A potentiometer reads the angle of a robot's turret from below. This part holds it still under the turret's spindle.

Distances are from the turret's axis, and heights from the mounting face, which lies 0.6 mm under a 25 mm tube:

- One M6 thread in the mounting face, 78 mm ahead of the axis. Its screw is driven from below.
- The potentiometer's seat is 75.7 mm down, on the axis. Its M7 bush points up, 7 mm long, with a 2.5 mm nut. Its locking tab is 7.8 mm ahead.
- The spindle ends 9 mm above that seat.
- A drive chain runs 21 mm down. It leaves a gap from 65 to 110 mm ahead, which narrows from about 72 to 39 mm in width.
- Load: the potentiometer's friction and its lead.
- Open to spray from below. Five a year.

The shortest way down is between the chain's strands, so the part is a narrow C: a foot under the tube, a web through the gap, and an arm back to the axis. I cut it from 2 mm 5052 and fold it twice.

It is 20 mm wide, which leaves about 16 mm to the chain on each side. The web stands 89 to 91 mm ahead of the axis, about 20 mm or more from both sprockets.

The arm has a 7.3 mm hole for the bush and a 2.8 mm hole for the tab, which stops the body turning. Sheet and nut take 4.5 mm of the 7 mm bush, whose end stays 2 mm under the spindle. An 8 mm hole in the arm, right below the foot's screw, lets the key through. Powder coating is enough against spray.

CAD program (build123d, mm):

```python
"""Sensor strap."""

import math
from functools import cache
from build123d import *

AXLE_Y = 295
TUBE = 25
FRAME_TOP = 300
CROSS_YS = (-AXLE_Y, -140, 15, 245, 449.5)
RIVET_HEAD = 0.6
PLATE = 2
SLEW_Y = -62
SLEW_HOUSING_ZS = (280, 345)
SLEW_LIMITER = (58, 40)
SLEW_THREAD_L = 29
SENSOR_STRAP = 20
SENSOR_WEB_Y = -151
POT_TAB = 7.8
TAPER, TAPER_SEAL_T = (30, 55, 17, 13), 0.3  # 32006: bore, outside, width, cup
CLEAR = {3: 3.4, 4: 4.5, 5: 5.5, 6: 6.6, 8: 9}
X = Vector(1, 0, 0)
Y = Vector(0, 1, 0)
Z = Vector(0, 0, 1)
FLIP = Rot(180, 0, 0)
FRAME_LOW = FRAME_TOP - TUBE
TRAY_LOCK, SENSOR_SEAT = (Pos(0, y, FRAME_LOW - RIVET_HEAD) * FLIP for y in (CROSS_YS[2], CROSS_YS[1]))
SLEW = Pos(0, SLEW_Y, 0)
CONE_OUT = TAPER[2] - TAPER[3] + TAPER_SEAL_T
SLEW_LIMITER_TOP = SLEW_HOUSING_ZS[0] - CONE_OUT
SLEW_LIMITER_LOW = SLEW_LIMITER_TOP - SLEW_LIMITER[1]
SPINDLE_END = SLEW_LIMITER_LOW + 1 - SLEW_THREAD_L
SLEW_POT = SLEW * Pos(0, 0, SPINDLE_END - 9) * Rot(0, 180, 0)
CUT = Mode.SUBTRACT


def holes(d, points):
    """Round holes in the sketch being drawn."""
    with Locations(*points):
        Circle(d / 2, mode=CUT)


def outline(points, radius=0):
    """A flat outline with rounded corners; a third number gives a corner its own radius."""
    with BuildSketch() as flat:
        Polygon(*[p[:2] for p in points], align=None)
        for p in points:
            if r := (p[2] if len(p) > 2 else radius):
                fillet(flat.vertices().sort_by_distance((*p[:2], 0))[0], r)
    return flat.sketch


def span_on(face, point, direction):
    """How far the face's edges reach along a line, or None."""
    ends = [[Vector(v) - point for v in e.vertices()] for e in face.outer_wire().edges().filter_by(GeomType.LINE)]
    along = [p.dot(direction) for pair in ends if all(p.cross(direction).length < 1e-4 for p in pair) for p in pair]
    return (min(along), max(along)) if along else None


def folded(panels, thick, radius=None):
    """Sheet metal from the sketches of its flat panels, each drawn out to the sharp corners and thickened along its plane's z.
    A panel is bent from the first earlier one that it shares an edge with. radius: the inside of the bends, one or a list."""
    planes, faces, bends = [p.workplanes[0] for p in panels], [p.sketch.face() for p in panels], []
    for i in range(1, len(faces)):
        lines = [(j, e @ 0, e % 0) for j in range(i) if planes[j].z_dir.cross(planes[i].z_dir).length > 0.01 for e in faces[i].outer_wire().edges().filter_by(GeomType.LINE)]
        j, point, direction = next(line for line in lines if span_on(faces[line[0]], *line[1:]))
        across = [planes[k].z_dir.cross(direction) for k in (j, i)]
        into = [w if w.dot(faces[k].center() - point) > 0 else -w for w, k in zip(across, (j, i))]
        angle, outside = 180 - into[0].get_angle(into[1]), planes[j].z_dir.dot(into[1]) < 0
        r = (radius[i - 1] if isinstance(radius, list) else radius or thick) + (0 if outside else thick)
        bends.append((j, i, point, direction, into, angle, -r if outside else r, r * math.tan(math.radians(angle / 2))))
    for j, i, point, direction, into, _, _, back in bends:
        for k, w in zip((j, i), into):
            faces[k] = (faces[k] - Face(Wire.make_polygon([point + direction * a + w * b for a, b in ((-2000, -1), (2000, -1), (2000, back), (-2000, back))]))).face()
    solids = [Solid.extrude(face, plane.z_dir * thick) for face, plane in zip(faces, planes)]
    for j, i, point, direction, into, angle, centre, back in bends:
        spans = [span_on(faces[k], point + w * back, direction) for k, w in zip((j, i), into)]
        a, b = (point + into[0] * back + direction * s for s in (max(spans[0][0], spans[1][0]), min(spans[0][1], spans[1][1])))
        up = planes[j].z_dir
        solids.append(Solid.revolve(Face(Wire.make_polygon([a, b, b + up * thick, a + up * thick])), angle, Axis(a + up * centre, into[1].cross(into[0]))))
    with BuildPart() as sheet:
        add(solids)
    return sheet.part


@cache
def make_sensor_strap():
    """It reaches down between the chain's strands, and holds the slew's potentiometer under the spindle.
    The turret's axis stands at x = 0, y = -62, and the mounting face lies at z = 274.4; -y points ahead, z up."""
    top, low, w, screw = SENSOR_SEAT.position.Z, SLEW_POT.position.Z, SENSOR_STRAP / 2, CROSS_YS[1]
    with BuildSketch(Plane(origin=(0, SENSOR_WEB_Y - PLATE, 0), x_dir=-X, z_dir=Y)) as web:
        add(outline([(-w, low), (w, low), (w, top), (-w, top)]))
    with BuildSketch(Plane(origin=(0, 0, top), x_dir=-X, z_dir=-Z)) as foot:
        add(outline([(-w, SENSOR_WEB_Y - PLATE, 0), (w, SENSOR_WEB_Y - PLATE, 0), (w, screw + 8), (-w, screw + 8)], 3))
        holes(CLEAR[6], [(0, screw)])
    with BuildSketch(Plane.XY.offset(low)) as arm:
        add(outline([(-w, SENSOR_WEB_Y - PLATE, 0), (w, SENSOR_WEB_Y - PLATE, 0), (w, SLEW_Y + w), (-w, SLEW_Y + w)], 5))
        holes(7.3, [(0, SLEW_Y)])
        holes(2.8, [(0, SLEW_Y - POT_TAB)])
        holes(8, [(0, screw)])  # for the screw's key
    return folded([web, foot, arm], PLATE)


result = make_sensor_strap()
```
